Design the conductor inside a positive plate of a sealed lead-acid battery. It holds a slab of lead dioxide paste 161 mm wide and 228 high, 1.85 mm thick at the foot and 2.5 at the top, and collects its current. Paste must cover it on both faces. One tab leaves the top edge, centred 45 mm from the plate's middle; a cast lead strap, whose underside is 5 mm above the plate, closes round it to a depth of 4 mm. Six plates share 75 A steady and 600 A for a cold start. It lives in sulphuric acid at the positive potential, and 3.6 million are needed a year.

The plate needs a lead skeleton, because few other metals survive here; calcium and tin stiffen the lead without much gassing. At millions a year it is die cast in one piece.

Frame and wires are 1.5 mm thick, so the paste still covers them by about 0.17 mm a face at the foot. Eleven upright and 13 level wires, at 13 and 15.7 mm pitch, hold the paste in small fields. They are six-sided, and the frame's inner edges slope at 30°, so the casting leaves a die parted at mid-thickness.

All current leaves by the top, so the top bar is 6 mm high against 2.5 for the rest of the frame. The tab is 16 x 1.5 = 24 mm². A sixth of 600 A is 100 A, or 4.2 A/mm². The bar beside the tab is tighter: up to 73 A from the plate's longer side in 9 mm², or 8 A/mm², while the engine starts. The tab stands 9 mm tall: 5 to the strap and 4 in it.

The part in CadQuery (millimetres):

```python
"""Positive grid."""

import math
import cadquery as cq

ROW_Y = 45
PLATE_W = 161
PLATE_H = 228
PLATE_FRAME, WIRE, FOOT = 1.5, 1.5, 0  # FOOT is how far the frame reaches below y = 0
FRAME, TOP_BAR, GRID_DRAFT, MESH = 2.5, 6, 30, (12, 14)
LUG_W = 16
LUG_H = 9

width, height = PLATE_W - 2 * FRAME, PLATE_H + FOOT - FRAME - TOP_BAR
middle = PLATE_H - TOP_BAR - height / 2
flare = PLATE_FRAME * math.tan(math.radians(GRID_DRAFT))  # both sides together
wire_corners = WIRE / math.cos(math.radians(30))

tab = cq.Workplane("XY", origin=(ROW_Y, PLATE_H + LUG_H / 2, 0)).box(LUG_W, LUG_H, PLATE_FRAME)

window = (
    cq.Workplane("XY", origin=(0, middle, 0))
    .rect(width, height)
    .workplane(offset=PLATE_FRAME / 2)
    .rect(width + flare, height + flare)
    .loft(ruled=True, combine=False)
)

uprights = (
    cq.Workplane("XZ", origin=(0, FRAME / 2 - FOOT, 0))
    .rarray(width / MESH[0], 1, MESH[0] - 1, 1)
    .polygon(6, wire_corners)
    .extrude(-(height + FRAME))
)

crosswires = (
    cq.Workplane("YZ", origin=(-(width + FRAME) / 2, middle, 0))
    .rarray(height / MESH[1], 1, MESH[1] - 1, 1)
    .polygon(6, wire_corners)
    .extrude(width + FRAME)
)

result = (
    cq.Workplane("XY", origin=(0, (PLATE_H - FOOT) / 2, 0))
    .box(PLATE_W, PLATE_H + FOOT, PLATE_FRAME)
    .union(tab)
    .cut(window)
    .cut(window.mirror("XY"))
    .union(uprights)
    .union(crosswires)
)
```
